A fuse holder stands on a toggle that must fold when the fuse melts. This lever locks the toggle while the fuse's cable is taut, then helps to whip the parted cable out. Datum: its shaft axis, armed; forward is toward the fuse tube.

- Shaft: 8 mm. The housing leaves a gap of 27 mm.
- The toggle's tooth is 14 mm wide. Its front face is 11 mm forward, from 2.5 to 11 mm up, and pushes forward with an estimated 110 N. The cable must be spared most of this.
- Cable: 6.35 mm, bare strands. It comes down 45 mm forward, turns under the lever and runs back 14 mm below the axis.
- A torsion spring round the shaft, 13.1 mm in diameter and 22.3 mm long, drives the lever down with 0.62 Nm.
- Once freed, it swings about 77°.
- It must work after years outdoors, without lubrication.
- Quantity: 100,000 a year.

The taut cable pulls up 45 mm in front of the shaft and back 14 mm below it, so it holds the lever on an arm of 45 − 14 = 31 mm. Against the spring it carries 0.62 / 0.031 = 20 N.

An upright detent, 12 mm wide, stands in front of the tooth, which bears low on it, nearly in line with the shaft. The shaft therefore takes most of the load.

The lever is pressed from 1.5 mm stainless 304 in a progressive die, since it must not rust fast. Two side walls and a floor form a channel 26 mm wide, with 0.5 mm a side in the housing. The 23 mm between the walls takes the spring. 

When armed, the floor slopes 30° down to a curled spoon. The cable bends round its 6.5 mm outer radius. The curl runs through 130°, so the strands leave the round face before they reach the cut edge.

The part in CadQuery (millimetres):

```python
"""Flipper, drawn from its shaft axis with the floor level; armed, it is turned 30 degrees about the shaft, spoon down."""

from math import cos, radians, sin, tan
import cadquery as cq

TOOTH_FACE = 11
TOOTH_TOP = 11
SHAFT_HOLE = 8.2
FLIP_W, FLIP_T, FLIP_R, FLIP_SLOPE = 26, 1.5, 1.5, 30
FLOOR_Z, FLOOR_FROM, FLOOR_TO = 8.6, 12.6, 28.5
DETENT_W, SPOON_W, SPOON_X, SPOON_R = 12, 12, 33, 5
SPOON_ARC = radians(130)  # curled so far that the cable leaves its round face, clear of the cut edge
SPOON_L = (SPOON_R + FLIP_T / 2) * tan(SPOON_ARC / 2)
SLOPE, FLOOR_MID, WALL_TOP = radians(FLIP_SLOPE), FLOOR_Z - FLIP_T / 2, FLOOR_Z - FLIP_T - FLIP_R
DETENT_X = (TOOTH_FACE + FLIP_T / 2 - FLOOR_MID * sin(SLOPE)) / cos(SLOPE)
DETENT_L = TOOTH_TOP - 1 + DETENT_X * sin(SLOPE) - FLOOR_MID * cos(SLOPE)
FLIP_PATH = [(DETENT_X - DETENT_L * sin(SLOPE), FLOOR_MID + DETENT_L * cos(SLOPE)), (DETENT_X, FLOOR_MID),
             *[(SPOON_X + SPOON_L + leg * cos(SPOON_ARC), FLOOR_MID + leg * sin(SPOON_ARC)) for leg in (0, SPOON_L + 0.1)]]
WALL = [(FLOOR_TO, WALL_TOP), (FLOOR_TO, 4), (3, -12, 2), (-6.5, -3, 6), (-6.5, 6.5, 6), (6, 6.5, 3),
        (FLOOR_FROM, 5), (FLOOR_FROM, WALL_TOP)]


def plate(width, *corners):
    """An XZ outline, some corners with a radius, extruded to a width centred on y = 0."""
    body = (
        cq.Workplane("XZ", origin=(0, width / 2, 0))
        .polyline([c[:2] for c in corners])
        .close()
        .extrude(width)
    )
    for x, z, radius in (c for c in corners if len(c) > 2):
        body = body.edges(cq.selectors.NearestToPointSelector((x, 0, z))).fillet(radius)
    return body


def strip(path, width, thickness, radius):
    """A strip bent to the left along a middle line, with an inside radius for the bend."""
    start, bend, end = (cq.Vector(x, z, 0) for x, z in path)
    before, after = (bend - start).normalized(), (end - bend).normalized()
    side_1 = cq.Vector(-before.y, before.x, 0) * (thickness / 2)
    side_2 = cq.Vector(-after.y, after.x, 0) * (thickness / 2)
    mitre = (side_1 + side_2) * (1 / (1 + before.dot(after)))
    inside, outside = bend + mitre, bend - mitre
    ends = [(p.x, p.y) for p in (start + side_1, end + side_2, end - side_2, start - side_1)]
    return plate(
        width,
        ends[0], (inside.x, inside.y, radius), ends[1],
        ends[2], (outside.x, outside.y, radius + thickness), ends[3],
    )


half, middle = FLIP_W / 2, ((FLOOR_FROM + FLOOR_TO) / 2, FLOOR_MID)

wall = plate(FLIP_T, *WALL).cut(
    cq.Workplane("XZ").circle(SHAFT_HOLE / 2).extrude(FLIP_T, both=True)
)

# floor with its rounded edges, down to the tops of the walls
outer_r = FLIP_R + FLIP_T
flat = half - outer_r
outer_d, inner_d = outer_r * cos(radians(45)), FLIP_R * cos(radians(45))
floor = (
    cq.Workplane("YZ", origin=(FLOOR_FROM, 0, 0))
    .moveTo(half, WALL_TOP)
    .threePointArc((flat + outer_d, WALL_TOP + outer_d), (flat, FLOOR_Z))
    .lineTo(-flat, FLOOR_Z)
    .threePointArc((-flat - outer_d, WALL_TOP + outer_d), (-half, WALL_TOP))
    .lineTo(-half + FLIP_T, WALL_TOP)
    .threePointArc((-flat - inner_d, WALL_TOP + inner_d), (-flat, FLOOR_Z - FLIP_T))
    .lineTo(flat, FLOOR_Z - FLIP_T)
    .threePointArc((flat + inner_d, WALL_TOP + inner_d), (half - FLIP_T, WALL_TOP))
    .close()
    .extrude(FLOOR_TO - FLOOR_FROM)
)

result = (
    floor
    .union(wall.translate((0, half - FLIP_T / 2, 0)))
    .union(wall.translate((0, -half + FLIP_T / 2, 0)))
    .union(strip([*FLIP_PATH[:2], middle], DETENT_W, FLIP_T, FLIP_R))
    .union(strip([middle, *FLIP_PATH[2:]], SPOON_W, FLIP_T, SPOON_R))
)
```
